Design the upright that carries a robot arm's shoulder gearbox and its two end buffers. Datum: the turret floor's top, under the shoulder axis, in the arm's middle plane.

- Gearbox: axis 91 mm up, flange face 62 out, 50 mm pilot, four M5 on a 70 mm circle.
- Floor: M5 threads 39.5 out, at 29 and 10 forward, 10 and 40 back; 5 mm dowels 56 out, at 22 forward and 40 back.
- Arm: its cheek runs 47 out. Its heel sweeps a 48 mm radius below the axis, 30 to 47 out.
- Buffers, 20 across with M6 studs, 39.5 out: one seat 40 back and 107 up, facing down; one 29 back and 127 up, facing forward and 17 degrees upward.
- Rod lug on top, 136 up and 56 out: M5 at 4 and 42 back, 4 mm dowels at 16 and 30.
- Sensor board: M3 at 29 forward, 41 and 55 up. The opposite upright's board has its two M3 screws 36 back at the same heights, and a driver must reach them through this wall.

Loads: 60 N m from the gearbox, 4.4 kN on the sloping buffer. 200 a year.

The buffer's 4.4 kN and the shoulder's answering force both enter this piece, 43 mm apart, so the foot mostly sees their couple of about 190 N m. Over the 69 mm between the outer foot screws that is 2.7 kN, which M5 holds.

I mill it from 6061 plate. The wall is 12 mm thick, gives the gearbox's M5 screws full threads, and stands 3 mm clear of the arm's cheek. An 8 mm foot reaches 18 mm inward to the floor's threads. Three 5 mm gussets stiffen it sideways; they start about 51 mm up the wall and slope down to the foot, under the heel's sweep.

Both buffers sit on one boss at the rear top corner, 18 mm deep like the foot. The lower buffer's hole runs up through the boss, so a key can reach the rearmost foot screw through it. The sloping seat's thread is cut in a jig.

CAD program (build123d, mm):

```python
"""Near support."""

import math
from build123d import *

SHOULDER = (-100, 388)              # x and z of the shoulder axis (J2) in the robot
UPPER_RANGE = (75, 170)
FORE_RANGE = (170, 260)
STOP_PAST = 2                       # the arm meets its buffers this many degrees past its range
LEAD = 0.5                          # lead-in chamfer
SLIP = 0.02
PRESS = 0.02
PITCH = {2.5: 0.45, 3: 0.5, 4: 0.7, 5: 0.8, 6: 1.0}
CORE = {2.5: 2.05, 3: 2.5, 4: 3.3, 5: 4.2, 6: 5.0}
CLEAR = {2.5: 2.9, 3: 3.4, 4: 4.5, 5: 5.5, 6: 6.6}
DOWEL_D, SMALL_DOWEL_D = 5, 4
ARM_BUFFER = (20, 10, 6, 6)
FRAME_PILOT = 50
FRAME_PCD = 70
FLOOR_Z = 297
SUPPORT_Y, SUPPORT_T, SUPPORT_H, SUPPORT_FRONT, SUPPORT_REAR = 50, 12, 136, -34, 50
FOOT_W, FOOT_T, FOOT_REAR, FOOT_SCREW_X, FOOT_SCREW_Y = 18, 8, 45, (-29, -10, 10, 40), 39.5
GUSSET_X, GUSSET_T, GUSSET_H = (-20, 0, 20), 5, {-1: 46, 1: 57}     # by side: -1 near, +1 far; the near ones clear the arm's heel
SUPPORT_DOWEL_X = (-22, 40)                                     # from the shoulder
LUG_SCREW_X = (4, 42)
LUG_DOWEL_X = (16, 30)
SENSOR_HOLES = (15, 29)
SENSOR_Z = 26
SENSOR_X = {-1: -29, 1: 36}
HEEL_FACE = 6
BACK_BUFFER_X = 43
HEEL_BUFFER_X, J2_BUFFER_Y = FOOT_SCREW_X[-1], -FOOT_SCREW_Y      # a key reaches the foot's last screw through this buffer's hole
UPPER_BACK = 7
X = Vector(1, 0, 0)
Y = Vector(0, 1, 0)
DOWN = (Align.CENTER, Align.CENTER, Align.MAX)
FLIP = Rot(180, 0, 0)


def polar(r, angle, about=(0, 0)):
    return about[0] + r * math.cos(math.radians(angle)), about[1] + r * math.sin(math.radians(angle))


def facing(point, normal, x_dir=None):
    """A place whose z points along normal: out of a hole, or from a screw's tip to its head."""
    return Plane(point, x_dir=x_dir, z_dir=normal).location


def ring(d, count, start=0, z=0):
    return [Pos(*polar(d / 2, start + 360 * k / count), z) for k in range(count)]


def link(point, angle):
    """A link's frame: x along the link, z along the joint axes (+y of the robot)."""
    c, s = polar(1, angle)
    return facing((point[0], 0, point[1]), Y, (c, 0, s))


def outline(*corners):
    """A polygon through (x, y) or (x, y, corner radius)."""
    face = Face(Wire.make_polygon([c[:2] for c in corners]))
    for x, y, *radius in corners:
        if radius:
            face = face.fillet_2d(radius[0], [face.vertices().sort_by_distance((x, y, 0))[0]])
    return face if face.normal_at().Z > 0 else -face


def inside_corners(sketch):
    """The sharp inside corners of a sketch, which a cutter leaves round."""
    face = sketch.faces()[0]
    return [v for v in face.vertices() if sum(face.is_inside(Vector(v) + Vector(polar(0.3, 7 + 10 * k))) for k in range(36)) > 19]


def hole(d, depth, lead=0):
    Cylinder(d / 2, depth, align=DOWN, mode=Mode.SUBTRACT)
    if lead:
        Cone(d / 2, d / 2 + lead, lead, align=DOWN, mode=Mode.SUBTRACT)


def tapped(size, depth, through=False):
    """A thread at its major diameter; a blind one is drilled three pitches deeper."""
    hole(size, depth)
    if not through:
        hole(CORE[size], depth + 3 * PITCH[size])


AXIS_H = SHOULDER[1] - FLOOR_Z
SUPPORT_OUT, SUPPORT_MID = SUPPORT_Y + SUPPORT_T, SUPPORT_Y + SUPPORT_T / 2
UPPER_STOPS, CRANK_STOPS = [(low - STOP_PAST - turn, high + STOP_PAST - turn) for (low, high), turn in ((UPPER_RANGE, 0), (FORE_RANGE, 180))]
FRAME_HOLES = ring(FRAME_PCD, 4, 45)
FOOT_SCREWS = [(x, FOOT_SCREW_Y) for x in FOOT_SCREW_X]
LEANING_BACK = link((0, AXIS_H), UPPER_STOPS[0])
J2_BUFFERS = [LEANING_BACK * facing((BACK_BUFFER_X, UPPER_BACK + ARM_BUFFER[1], J2_BUFFER_Y), -Y),
              Pos(HEEL_BUFFER_X, J2_BUFFER_Y, AXIS_H + HEEL_FACE + ARM_BUFFER[1]) * FLIP]
side = -1

toe = SUPPORT_Y - FOOT_W
with BuildPart() as p:
    with BuildSketch(Plane.XZ.offset(-side * SUPPORT_Y)):
        add(outline((SUPPORT_FRONT, 0), (SUPPORT_REAR, 0), (SUPPORT_REAR, SUPPORT_H), (SUPPORT_FRONT + 16, SUPPORT_H, 8), (SUPPORT_FRONT, SUPPORT_H - 14, 8)))
    extrude(amount=SUPPORT_T, dir=Y * side)
    with BuildSketch(Plane.XZ.offset(-side * SUPPORT_Y)) as comb:
        with Locations((SUPPORT_FRONT, 0)):
            Rectangle(FOOT_REAR - SUPPORT_FRONT, FOOT_T, align=Align.MIN)
        with Locations(*[(x, 0) for x in GUSSET_X]):
            Rectangle(GUSSET_T, GUSSET_H[side] + 10, align=(Align.CENTER, Align.MIN))
        fillet(inside_corners(comb.sketch_local), 2.6)
    extrude(amount=FOOT_W, dir=Y * -side)
    with BuildSketch(Plane.YZ):
        add(outline((side * toe, 0), (side * SUPPORT_OUT, 0), (side * SUPPORT_OUT, SUPPORT_H), (side * SUPPORT_Y, SUPPORT_H),
                    (side * SUPPORT_Y, GUSSET_H[side], 20), (side * toe, FOOT_T + 4)))
    extrude(amount=SUPPORT_REAR, both=True, mode=Mode.INTERSECT)
    with Locations(facing((0, side * SUPPORT_OUT, AXIS_H), Y * side, X)):
        hole(FRAME_PILOT, SUPPORT_T, LEAD)
        with Locations(*FRAME_HOLES):
            tapped(5, SUPPORT_T, through=True)
    with Locations(*[facing((SENSOR_X[side], side * SUPPORT_OUT, SENSOR_Z + z), Y * side) for z in SENSOR_HOLES]):
        tapped(3, SUPPORT_T, through=True)
    with Locations(*[facing((SENSOR_X[-side], side * SUPPORT_OUT, SENSOR_Z + z), Y * side) for z in SENSOR_HOLES]):
        hole(CLEAR[4], SUPPORT_T)       # a driver reaches the opposite board's screws through them
    with Locations(*[Pos(x, side * y) * FLIP for x, y in FOOT_SCREWS]):
        hole(CLEAR[5], FOOT_T)
    with Locations(*[Pos(x, side * SUPPORT_MID) * FLIP for x in SUPPORT_DOWEL_X]):
        hole(DOWEL_D + SLIP, 10, 0.3)
    if side < 0:
        back, heel = J2_BUFFERS
        seat = [back.position + Plane(LEANING_BACK).x_dir * d for d in (-7.5, 9)]
        with BuildSketch(Plane.XZ.offset(SUPPORT_Y)):
            add(outline(*[(v.X, v.Z) for v in seat], (seat[1].X, SUPPORT_H), (SUPPORT_REAR, SUPPORT_H), (SUPPORT_REAR, heel.position.Z), (HEEL_BUFFER_X - 9, heel.position.Z)))
        extrude(amount=-FOOT_W)
        with Locations((HEEL_BUFFER_X, J2_BUFFER_Y, SUPPORT_H)):
            tapped(ARM_BUFFER[2], SUPPORT_H - heel.position.Z, through=True)
            hole(CLEAR[6], SUPPORT_H - heel.position.Z - 10)
        with Locations(back):
            tapped(ARM_BUFFER[2], 7.5)
        with Locations(*[(x, -SUPPORT_MID, SUPPORT_H) for x in LUG_SCREW_X]):
            tapped(5, 12.5)
        with Locations(*[(x, -SUPPORT_MID, SUPPORT_H) for x in LUG_DOWEL_X]):
            hole(SMALL_DOWEL_D - PRESS, 11)

result = p.part
```
